At each end of a shuttle, leads must cross from the frame's end plate to the controls over two moving chains, and must never touch them. Design what carries and shields them.

Lengths are outward from the plate's inner face, heights from its top edge. The plate is 15.9 thick and has M5 threads in its top edge, 7.9 out and 68 either side of the middle. Two photocells, 30 wide and centred 56 either side, stand from 15.9 to 39.9 out and rise above the edge. A bracket's arms begin 100 either side. The chains come up to 1.3 below the edge and reach 115.4 out, and the stud of an idler that moves with them reaches 116.2; the controls begin at 121. The controls' leads hang within 225 either side, down to 113 below the edge. The load is only the leads, and the yearly number is 600.

Leads need a floor above the chains and a wall in front of them, and one sheet bent once gives both. DC01 of 1.5 mm is stiff enough for a few leads, and thin enough for the 4.8 mm between the idler's stud and the controls: the wall's outer face stands at 119.4, which leaves its inner face some 2.5 mm clear of the chains and 1.7 mm clear of the idler's stud. A bend one degree out would move the wall's foot 2 mm and use that up, so the drawing must ask for 90 degrees within half a degree, which moves it 1 mm.

The floor lies on the plate's top edge and is held there by two M5 screws, so its underside stays 1.3 mm above the chains at their highest. It is 196 wide, to pass between the bracket's arms.

The wall can spread out below them. It is 450 wide and reaches 116 down, which covers every hanging lead, the lowest by 3 mm. The blank steps in just under the bend, so only the narrow part is folded. Two windows, 28 x 34, let the photocells through with 2 mm to spare sideways, 1 mm toward the plate and 3 mm outward.

The model, in CadQuery:

```python
"""Cable duct. Drawn at the rear end: a floor for the leads above the chains, and an apron between the chains and the controls' leads.
x runs outward from the shuttle's middle, and z up from the ground: the plate's inner face lies at x = 420.12, its top edge at z = 165.98."""

import cadquery as cq

LENGTH = 1150
SKIN = 1.52
SKIN_RADIUS = 1.6
SKIN_BEND = SKIN + SKIN_RADIUS
PHOTOCELL_Y = 56
CROSS_TOP = 167.5
END_X = 436
CROSS_T = 15.88
END_INSIDE = END_X - CROSS_T
DUCT_WIDTH = 196
DUCT_SCREW_Y = 68
APRON_X, APRON_WIDTH, APRON_Z, DUCT_WINDOW = 539.5, 450, 50, (28, 34)  # it turns down between chains and controls
CLEARANCE = {3: 3.4, 4: 4.5, 5: 5.5, 6: 6.6, 8: 9, 10: 11, 12: 13.5}


def both_sides(half):
    """An outline from its right half, given from the bottom up."""
    return half + [(-x, y) for x, y in reversed(half)]


duct = (
    cq.Workplane("XZ")
    .moveTo(END_INSIDE, CROSS_TOP)
    .lineTo(APRON_X - SKIN_BEND, CROSS_TOP)
    .tangentArcPoint((APRON_X, CROSS_TOP - SKIN_BEND), relative=False)
    .lineTo(APRON_X, APRON_Z)
    .lineTo(APRON_X - SKIN, APRON_Z)
    .lineTo(APRON_X - SKIN, CROSS_TOP - SKIN_BEND)
    .tangentArcPoint((APRON_X - SKIN_BEND, CROSS_TOP - SKIN), relative=False)
    .lineTo(END_INSIDE, CROSS_TOP - SKIN)
    .close()
    .extrude(APRON_WIDTH / 2, both=True)
)

outline = (
    cq.Workplane("YZ")
    .polyline(both_sides([(APRON_WIDTH / 2, APRON_Z), (APRON_WIDTH / 2, CROSS_TOP - 2 * SKIN_BEND), (DUCT_WIDTH / 2, CROSS_TOP - 2 * SKIN_BEND),
                          (DUCT_WIDTH / 2, CROSS_TOP)]))
    .close()
    .extrude(LENGTH)
)
duct = duct.intersect(outline)

top = cq.Workplane("XY", origin=(0, 0, CROSS_TOP))
windows = (
    top.pushPoints([(END_X - 1 + DUCT_WINDOW[0] / 2, side * PHOTOCELL_Y) for side in (1, -1)])
    .rect(*DUCT_WINDOW)
    .extrude(-SKIN)
    .edges("|Z")
    .fillet(2)
)
screws = (
    top.pushPoints([(END_X - CROSS_T / 2, side * DUCT_SCREW_Y) for side in (1, -1)])
    .circle(CLEARANCE[5] / 2)
    .extrude(-SKIN)
)
duct = duct.cut(windows).cut(screws)

result = duct
```
